This piece carries a small servo lying flat above the wearer's wrist, on the tab of a palm-worn ring. Ten a year.

- Datum: the output shaft's axis at the front face of the servo's ears. x points away from the ring's centre, y up from the skin, z along the shaft toward the crank.
- Servo: case 20 x 8.7 mm, from x = −15.65 to 4.35, put in from behind. M1.6 ear holes at x = −17.65 and 6.35.
- Tab: top at y = −10, ending at x = −5.9. M2 screws come up through it at x = −15.5 and −9.3, z = −6.5, and end at y = −5.8.
- The tab has a recess of 12.3 x 6.1 mm, 1.2 mm deep with 45° flanks, centred between the screws.
- The crank's arm turns beyond z = 5.5. It brings 0.157 N m about the shaft and 5 N at 35 mm from it.
- No spanner reaches under the servo once it is in.

The screws come up right under the servo, so the holder is an angle: a 2 mm plate across the shaft, and a 3 mm sole running back beneath the case. In PLA, printed on the plate's face, the sole rises as a plain wall and needs no mould.

The case's underside is at y = −4.35 and the sole's top at −7, so the gap is 2.65 mm. Lock nuts standing on the sole would nearly fill it. I sink them in hexagonal pockets 2 mm deep, over a 1 mm floor, which also keep them from turning where no spanner reaches.

Under the sole a key of 12 x 5.8 mm with 45° flanks drops into the tab's recess and centres the holder. The sole is 23.4 mm long and runs out past the tab. The window clears the case by 0.2 mm a side and has a chamfer where the case enters. The two screw holes lie along the layers, so they are drilled round.

CAD program (CadQuery, mm):

```python
"""Flat holder."""

import math

import cadquery as cq

PIVOT_R, PIVOT_Z = 61, 14
EAR_Y = {"wrist": -6.5, "little": -0.5, "index": -0.5}  # "wrist" is the z of this holder's two screws and of its key's middle; the others are not used here
RING_T = 4
BOLT_R = (45.5, 51.7)
M2_HOLE = 2.4
M2_NUT = (4, 1.6, 2.2)
M16_PRINTED = 2
LEAD_IN = 0.3
CASE_L = 20
CASE_W = 8.7
CASE_END = CASE_W / 2
CASE_X = CASE_END - CASE_L / 2
EAR_PITCH = 24
EAR_X = (CASE_X - EAR_PITCH / 2, CASE_X + EAR_PITCH / 2)
PLATE_L, PLATE_W, PLATE_T, PLATE_R, PLATE_EDGE, WINDOW_PLAY = 28.4, 11.8, 2, 2, 0.3, 0.2
SOLE_R, SOLE_W, SOLE_T, SOLE_CORNER = (41.6, 65), 12.5, 3, 1.5
KEY_L = 12
KEY_W = 5.8
KEY_H = 1.2
NUT_FLOOR, NUT_PLAY = 1, 0.3  # the sole's nuts lie over the key, in pockets that keep them from turning; their screws end below the servo


def servo_seat():
    """The window and the ear holes."""
    window = (
        cq.Workplane(origin=(CASE_X, 0, 0))
        .rect(CASE_L + 2 * WINDOW_PLAY, CASE_W + 2 * WINDOW_PLAY)
        .extrude(PLATE_T)
    )
    ears = cq.Workplane().pushPoints([(x, 0) for x in EAR_X]).circle(M16_PRINTED / 2).extrude(PLATE_T)
    return window.union(ears)


def window_rim(z):
    """Selects the straight edges at height z that the servo's case passes on its way in."""
    reach = (CASE_L / 2 + WINDOW_PLAY + 0.01, CASE_W / 2 + WINDOW_PLAY + 0.01)
    return cq.selectors.BoxSelector(
        (CASE_X - reach[0], -reach[1], z - 0.01), (CASE_X + reach[0], reach[1], z + 0.01)
    )


sole_y, (inner, outer) = RING_T - PIVOT_Z, (r - PIVOT_R for r in SOLE_R)

plate = (
    cq.Workplane(origin=(CASE_X, sole_y, 0))
    .box(PLATE_L, PLATE_W / 2 - sole_y, PLATE_T, centered=(True, False, False))
    .edges("|Z").fillet(PLATE_R)
    .faces("|Z").edges().chamfer(PLATE_EDGE)
)
sole = (
    cq.Workplane(origin=(inner, sole_y, -SOLE_W))
    .box(outer - inner, SOLE_T, SOLE_W + PLATE_T, centered=False)
    .edges("|Y and <Z").fillet(SOLE_CORNER)
)
key = (
    cq.Workplane("XZ", origin=(sum(BOLT_R) / 2 - PIVOT_R, sole_y, EAR_Y["wrist"]))
    .rect(KEY_L, KEY_W)
    .extrude(KEY_H, taper=45)
)
holder = plate.union(sole).union(key).cut(servo_seat())
holder = holder.edges(window_rim(0)).chamfer(LEAD_IN)

nut_corner = (M2_NUT[0] + NUT_PLAY) / 2 / math.cos(math.pi / 6)
nut_outline = [
    (nut_corner * math.cos(i * math.pi / 3), nut_corner * math.sin(i * math.pi / 3)) for i in range(6)
]
for r in BOLT_R:
    seat = cq.Workplane("ZX", origin=(r - PIVOT_R, sole_y + NUT_FLOOR, EAR_Y["wrist"]))
    nut = seat.polyline(nut_outline).close().extrude(SOLE_T - NUT_FLOOR)
    screw = seat.circle(M2_HOLE / 2).extrude(SOLE_T, both=True)
    holder = holder.cut(nut).cut(screw)

result = holder
```
